The piston of a spring balancer: it carries two nested compression springs, and a rod pulls it along a tube to relieve a robot's shoulder. One per robot, 500 a year.

- Tube: 177.8 mm bore, dry. A PTFE guide strip, 5.6 wide and 1.5 thick, is in stock.
- Outer spring: 170 outside, 14 wire.
- Inner spring: 132 outside, 11 wire. It starts 4 nearer the rod's far end than the outer one.
- Rod: Ø31.75, on the springs' side, with an M16 thread in its end.
- Two M10 jacking screws push on the opposite face, 60 from the axis, during fitting.

The springs push with 1.6 to 6.4 kN together, and the stroke is 244. The piston must keep both springs centred, and steel must never rub on the tube.

Everything is concentric, so this is a turned disc, cut from sawn C45 bar and blackened.

The disc is 16 thick. At 6.4 kN, half the springs' load acts about 38 outside half the rod's reaction: 3,200 × 38 = 122,000 N mm, or 18 MPa averaged across the middle. The flat back takes the jacking screws anywhere.

Two steps on the front centre the springs. The first, Ø140 and 4 high, fits inside the outer spring and carries the inner one. The second, Ø108, fits inside the inner spring. Both leave 1 all round.

The rod's end sits in a Ø32 pocket, 10 deep, and an M16 screw through the disc holds it. At full pull that screw sees 6,400 / 157 = 41 MPa.

The disc is Ø175.8, so it is 1 off the tube when centred. A groove 6 wide and 1 deep holds the PTFE strip, which stands 0.5 proud and does the guiding: where the strip touches the tube, the steel is still 0.5 off.

CAD program (FreeCAD, mm):

```python
"""Balancer piston."""

import FreeCAD as App
import Part
from FreeCAD import Vector

CLEARANCE = {4: 4.5, 5: 5.5, 6: 6.6, 8: 9, 10: 11, 12: 13.5, 16: 17.5, 20: 22, 24: 26}
TUBE_D = 190.5
TUBE_WALL = 6.35
PISTON_AT = 108
PISTON_THICK = 16
# outer diameter, wire
OUTER_SPRING, INNER_SPRING = (170, 14), (132, 11)  # together 1.6 to 6.4 kN, at 160 to 650 MPa

TUBE_BORE = TUBE_D - 2 * TUBE_WALL
IN_TUBE, IN_SPRING, SPRING_SEAT = TUBE_BORE - 1, INNER_SPRING[0] - 2 * INNER_SPRING[1] - 2, 10
IN_OUTER_SPRING, SPRING_STEP = OUTER_SPRING[0] - 2 * OUTER_SPRING[1] - 2, 4  # this step centres the outer spring and carries the inner one
SPRING_FROM = PISTON_AT + PISTON_THICK
PISTON_GROOVE = (IN_TUBE - 3, PISTON_AT + 5, PISTON_AT + 11)

chamfer = 0.5
rim = (IN_TUBE - 1) / 2
outer_step = IN_OUTER_SPRING / 2
inner_step = IN_SPRING / 2
bore = CLEARANCE[16] / 2
recess = 32 / 2
step_top = SPRING_FROM + SPRING_STEP
top = SPRING_FROM + SPRING_SEAT
groove_r, groove_z0, groove_z1 = PISTON_GROOVE[0] / 2, PISTON_GROOVE[1], PISTON_GROOVE[2]

# Half section (radius, z); each edge that stands out is chamfered
half_section = [
    # outside, upwards
    (rim - chamfer, PISTON_AT),
    (rim, PISTON_AT + chamfer),
    (rim, groove_z0),
    (groove_r, groove_z0),
    (groove_r, groove_z1),
    (rim, groove_z1),
    (rim, SPRING_FROM - chamfer),
    (rim - chamfer, SPRING_FROM),
    (outer_step, SPRING_FROM),
    (outer_step, step_top - chamfer),
    (outer_step - chamfer, step_top),
    (inner_step, step_top),
    (inner_step, top - chamfer),
    (inner_step - chamfer, top),
    # inside, downwards
    (recess + chamfer, top),
    (recess, top - chamfer),
    (recess, SPRING_FROM),
    (bore + chamfer, SPRING_FROM),
    (bore, SPRING_FROM - chamfer),
    (bore, PISTON_AT + chamfer),
    (bore + chamfer, PISTON_AT),
]
points = [Vector(r, 0, z) for r, z in half_section]
face = Part.Face(Part.makePolygon(points + points[:1]))

result = face.revolve(Vector(0, 0, 0), Vector(0, 0, 1), 360)
Part.show(result)
```
